- A plug-in module's circuit board has bare 230 V pins on its back. This part covers them, and backs the board when a fuse is pushed into its clips from the other side.
- Datum: the board's back face, front edge (y, rearward) and mid-height (z).
- Area to be covered: y 1 to 200, z -52 to 32. The triacs' legs stand 1 mm proud.
- Three M3 screws hold the board to its heat sink, at y/z 10.25/-44, 10.25/26 and 52.25/-9.
- Fuse clips to be backed: y 177, z -18.5 and -40.5.
- Room: 11.5 mm off the board, screw heads included, as the heads of the cabinet's own screws stand there at z -45; down to z -55.3, where a card guide begins; back to y 212, where the board's socket begins.
- One person moves the machine, and it must not tip, so mass counts: it carries 30 of these.
- 6,000 a year.

Mass decides the material. The shield has about 30 cm3: 80 g in 5052 aluminium against 235 g in steel, which saves over 4 kg on 30 modules. It is laser cut from 1.5 mm sheet with two bends.

- It uses the three screws that already hold the board, through 3.4 mm holes. A 6 mm long spacer sleeve on each screw holds its inner face 6 mm off the board, which leaves 5 mm of air over the triacs' legs.
- The fuse clips lie 125 mm behind the last screw, so flat sheet would give way there. The two lips, 6.2 mm high overall, make the section about seven times as stiff.
- The lips stop 1.3 mm short of the board, or 1.1 mm with their film, and also close most of the gap at its long sides.
- Both lips are deburred and then wrapped in 0.2 mm polyester film, glued over their inside, edge, outside and ends, up to the bends. Bare lips would come too close to the live pins: the screws earth the shield, and the area of the pins ends 0.5 mm from the upper lip and 1 mm from the lower one, where 230 V mains needs 3 mm of air. The film itself stands over 5 kV, and the bare metal beyond it begins 4.5 mm off the board, which is 3.5 mm from the tips of the triacs' legs.
- Two 4 mm holes behind the fuse clips take snap-in posts that support the board.
- At 88.5 mm high its lower edge clears the card guide by 0.8 mm, or 0.6 mm with the film. At 204 mm long it stops 8 mm before the socket.

CAD program (FreeCAD, mm):

```python
"""Module shield. It covers the live pins under the board, and backs the board when a fuse is pushed in. Origin: its outer face, 7.5 mm off the board's back, 4 mm ahead of the board's front edge and at the board's mid-height. The board lies towards -x."""

import FreeCAD as App
import Part
from FreeCAD import Vector

SHEET = 1.5
CLEAR = {3: 3.4, 4: 4.5, 5: 5.5, 6: 6.6, 8: 9}  # ISO 273 medium
CARD_Y = 4
FIN_Y = 10.75
FIN_PITCH = 7
CARD_SCREWS = [(FIN_Y + k * FIN_PITCH, z) for k, z in ((0.5, -44), (0.5, 26), (6.5, -9))]
SHIELD_L = 204
SHIELD_Z = (-54.5, 34)
SHIELD_LIP = 6.2  # wrapped in 0.2 mm polyester film up to the bend, against the live pins
FUSE_RESTS, REST_HOLE = [(181, -18.5), (181, -40.5)], 4  # behind the fuse clips

low, high = SHIELD_Z


def block(inset, radius):
    """The space within the bends, inset from the outer faces, with its two bend edges rounded."""
    box = Part.makeBox(SHIELD_LIP - inset, SHIELD_L, high - low - 2 * inset,
                       Vector(-SHIELD_LIP, CARD_Y, low + inset))
    bends = [e for e in box.Edges
             if abs(e.CenterOfMass.x + inset) < 1e-6 and abs(e.Length - SHIELD_L) < 1e-6]
    return box.makeFillet(radius, bends)


def hole(y, z, diameter):
    """A drill through the sheet, along x."""
    return Part.makeCylinder(diameter / 2, SHEET + 2, Vector(-SHEET - 1, y, z), Vector(1, 0, 0))


shield = block(0, 2 * SHEET).cut(block(SHEET, SHEET))
holes = [hole(y, z, CLEAR[3]) for y, z in CARD_SCREWS]
holes += [hole(y, z, REST_HOLE) for y, z in FUSE_RESTS]

result = shield.cut(holes)
Part.show(result)
```
